The robot's head opens at the back so that we can reach its wiring. This is the piece that closes it.

Datum is the nodding axis: x sideways, y rearward, z up, in mm. The front shell ends in a flat face at y 36. There it is about 124 wide and reaches from z −30 to about z 95, with a wall of about 2 and two low ribs over the crown, each 10 wide, between x 7 and 17 on either side. The outside should run on smoothly from there. Inside, the head's frame has two lugs with flat ends at y 47, centred at x ±36, z 42.5. Each has a 2.5 pilot hole, 11.5 deep, for a 2.9 tapping screw.

The neck, a tube of 24 radius, comes up from below, and the head nods 25° both ways over it. Glossy orange, indoor use. It should come off with a screwdriver alone; 30 a year.

A domed shell at this number is printed, in PLA for sanding and paint. It stands on its split face, so the edge that meets the front shell comes out flat and the dome closes upward. The screws' tubes begin 11 mm above the bed and the middle of the back is nearly flat, so both are printed on supports, which leave their marks only on the inside.

The wall is about 2 mm, like the front's, and the shell reaches 70 mm behind the nodding axis. The crown ribs run on to y 60.

Two screws go straight in from behind. Each passes a tube that grows from the shell to the frame's lug and leaves 3 mm under the screw's head. The heads lie deep in these tubes, and two screws free the whole back.

The underside is open to y 50. At z −30 a nod of 25° shifts the neck by 30 x tan 25° = 14 mm, and the tilted tube is 24 / cos 25° = 26.5 mm to its edge. Together that is 40.5 mm, so the neck stays clear.

The model, in CadQuery:

```python
"""Helmet back. Closes the head, with two screws into the head frame"""

import math
import cadquery as cq

FAR = 250
SKIN, WALL = 2, 3
CLEAR = 3.4
HEAD_ROOM = 6.6
SHORT_BRACKET = 38
HELMET = ((-30, 49, 55, 46), (-27, 54, 59, 51), (-18, 59, 62, 57), (0, 63, 63, 65), (30, 65, 64, 70), (56, 64, 62, 69),
          (73, 61, 57, 64), (85, 52, 48, 55), (93, 38, 35, 41), (98, 21, 19, 23), (100, 6, 5, 6))
HELMET_FULL, HELMET_SPLIT = (3.2, 3), 36
BROW_TOP = 56
CROWN_RIB, CROWN_RIB_H, CROWN_RIB_ENDS = (7, 17), 1.2, (-53, 60)
NECK_OPENING = ((-26, 26), (-42, 50))


def both(half):
    return -half, half


def smoothed(rows, count=22):
    """Rows at even steps, on curves that pass through the given ones and never overshoot them."""
    steps = [math.hypot(b[0] - a[0], max(abs(v - u) for u, v in zip(a[1:], b[1:]))) for a, b in zip(rows, rows[1:])]
    rates = [[(v - u) / h for u, v in zip(a, b)] for a, b, h in zip(rows, rows[1:], steps)]
    slopes = [rates[0], *([2 * p * q / (p + q) if p * q > 0 else 0 for p, q in zip(a, b)] for a, b in zip(rates, rates[1:])), rates[-1]]
    starts, out = [sum(steps[:i]) for i in range(len(steps) + 1)], []
    for i in range(count):
        s = i * starts[-1] / (count - 1)
        k = max(j for j in range(len(steps)) if starts[j] <= s)
        t, h = (s - starts[k]) / steps[k], steps[k]
        out.append([(1 + 2 * t) * (1 - t) ** 2 * a + t * (1 - t) ** 2 * h * p + t * t * (3 - 2 * t) * b + t * t * (t - 1) * h * q
                    for a, b, p, q in zip(rows[k], rows[k + 1], slopes[k], slopes[k + 1])])
    return out


def outline(z, half, front, back, full, count=28):
    """A closed section. full is 2 for an ellipse and more for a squarer one: in front, and behind."""
    points = []
    for k in range(count):
        turn = math.tau * (k / count + 0.25)
        c, s = math.cos(turn), math.sin(turn)
        r = (abs(c) ** full[s > 0] + abs(s) ** full[s > 0]) ** (-1 / full[s > 0])
        points.append(cq.Vector(half * r * c, (back if s > 0 else front) * r * s, z))
    return cq.Wire.assembleEdges([cq.Edge.makeSpline(points, periodic=True, parameters=list(range(count + 1)))])


def skin(rows, full, count=22):
    return cq.Workplane(obj=cq.Solid.makeLoft([outline(*row, full) for row in smoothed(rows, count)]))


def scaled(rows, by, start, end):
    """Rows of a domed skin, grown by a wall (or shrunk, if negative) at their widest and in proportion elsewhere; start and end move the first and the last row along z."""
    most = [max(row[i] for row in rows) for i in (1, 2, 3)]
    along = lambda z: z + start + (end - start) * (z - rows[0][0]) / (rows[-1][0] - rows[0][0])
    return [(along(row[0]), *(v * (1 + by / m) for v, m in zip(row[1:], most))) for row in rows]


CAP_Y = HELMET_SPLIT + 2 * WALL + 8
CAP_SPOTS = [(SHORT_BRACKET + 4.5, x) for x in both(36)]  # z and x


def boss(d, bottom, top):
    """Cylinders at the cap's screws, between two heights along y."""
    return (
        cq.Workplane("ZX", origin=(0, CAP_Y + bottom, 0))
        .pushPoints(CAP_SPOTS)
        .circle(d / 2)
        .extrude(top - bottom)
    )


outside = skin(HELMET, HELMET_FULL, 26)
room = skin(scaled(HELMET, -SKIN - 0.2, SKIN, -SKIN), HELMET_FULL, 26)
crown = skin(scaled(HELMET, CROWN_RIB_H, 0, CROWN_RIB_H), HELMET_FULL, 26)

rib_start, rib_end = CROWN_RIB_ENDS
ribs = (
    cq.Workplane("XY", origin=(0, 0, BROW_TOP))
    .pushPoints([(x, rib_start) for x in both(sum(CROWN_RIB) / 2)])
    .box(CROWN_RIB[1] - CROWN_RIB[0], rib_end - rib_start, FAR - BROW_TOP, centered=(True, False, False))
)

inside = boss(10, -WALL, 45)  # what the room leaves standing

(neck_left, neck_right), (neck_front, neck_back) = NECK_OPENING
neck = (
    cq.Workplane("XY")
    .box(neck_right - neck_left, neck_back - neck_front, 22, centered=False)
    .edges("|Z")
    .fillet(16)
    .translate((neck_left, neck_front, -40))
)

behind_split = cq.Workplane("XY", origin=(0, HELMET_SPLIT, 0)).box(FAR, FAR, 2 * FAR, centered=(True, False, True))

back = (
    outside
    .union(crown.intersect(ribs))
    .cut(room.cut(inside))
    .cut(neck)
    .intersect(behind_split)
    # Clearance holes under the heads, and counterbores over them
    .cut(boss(CLEAR, -WALL - 0.2, 0.2))
    .cut(boss(HEAD_ROOM, 0, 50))
)

result = back
```
